This shaft joins a moulded acetal gear to the glass-filled nylon wheel of an indoor robot, two per robot and 4,000 a year. Measured outboard from the gear arm's inner face, it runs in two bearings of 6 × 13 × 5 mm at 2 to 7 mm and 22 to 27 mm, which are already pressed into their seats when it slides in; the gear's hub lies between 9 and 20.5 mm, and the wheel's bore runs from 29 to 36 mm, where a web with an M3 screw closes it. The wheel's load of 63 N acts at 31.5 mm, and the drive gives 0.74 N m at its peak.

The bearings are in place first, so no force may pass through their balls. Both journals are 5.98 mm and slide in. The middle is 8 mm across; its outer shoulder sits against the outer bearing, where retaining compound holds it, and its inner one stops 0.2 mm short of the other bearing, so the two never fight.

Flats carry the torque, since plastic hubs would slip on a round shaft. The gear's flats are 6.6 mm apart on the 8 mm part and begin at 9 mm, leaving a round collar as a stop. The wheel's are 4.5 mm apart, and at 0.74 N m they press on the nylon with about 20 MPa on average. An M3 thread, 7 mm deep, clamps the wheel's web to the end.

Bending at the outer bearing is 63 × 7 = 441 N mm, or 21 MPa, so free-cutting steel turned from bar is enough. The flats are milled afterwards.

The model, in OpenSCAD:

```openscad
// Axle.

$fn = 96;

EDGE = 0.3;        // chamfer of turned edges
DRILL_PAST = 2.5;  // drilled depth under a thread
BEARING = [6, 13, 5];  // 686
BEARING_W = [2, 22];   // the outer bearing locates the axle, which slides in the inner one
END_FLOAT = 0.2;
JOURNAL = BEARING[0] - 0.02;
AXLE_D = 8;
AXLE_END = 36;
AXLE_TAP = 7;
AXLE_FLATS = [[3.3, 9], [2.25, 28.5]];  // a pair of flats for the gear, one for the wheel: their height over the axis, and where they begin
eps = 0.01;

module brick(x0, x1, y0, y1, z0, z1) {
    translate([x0, y0, z0])
        cube([x1 - x0, y1 - y0, z1 - z0]);
}

// A solid turned about z from corners [r, z].
module turned(profile) {
    rotate_extrude()
        polygon(profile);
}

// A blind thread down from the mouth, with its countersink and its drill's point.
module tapped_hole(d, pitch, mouth, depth) {
    r = d / 2;
    core = (d - pitch) / 2;
    floor_z = mouth - depth - DRILL_PAST;
    turned([
        [0, mouth + eps],
        [r + EDGE, mouth + eps],
        [r + EDGE, mouth],
        [r, mouth - EDGE],
        [r, mouth - depth],
        [core, mouth - depth],
        [core, floor_z],
        [0, floor_z - 0.6 * core]
    ]);
}

function axle_profile() =
    let (
        r = JOURNAL / 2,
        big = AXLE_D / 2,
        w0 = BEARING_W[0],
        w1 = BEARING_W[1],
        collar = w0 + BEARING[2] + END_FLOAT
    )
    [
        [r - EDGE, w0],
        [r, w0 + EDGE],
        [r, collar],
        [big - EDGE, collar],
        [big, collar + EDGE],
        [big, w1 - EDGE],
        [big - EDGE, w1],
        [r, w1],
        [r, AXLE_END - EDGE],
        [r - EDGE, AXLE_END]
    ];

module axle() {
    flat_ends = [BEARING_W[1], AXLE_END];
    difference() {
        turned(concat([[0, BEARING_W[0]]], axle_profile(), [[0, AXLE_END]]));
        tapped_hole(3, 0.5, AXLE_END, AXLE_TAP);
        for (i = [0, 1], a = [0, 180])
            rotate([0, 0, a])
                brick(AXLE_FLATS[i][0], 6, -5, 5, AXLE_FLATS[i][1], flat_ends[i] + eps);
    }
}

axle();
```
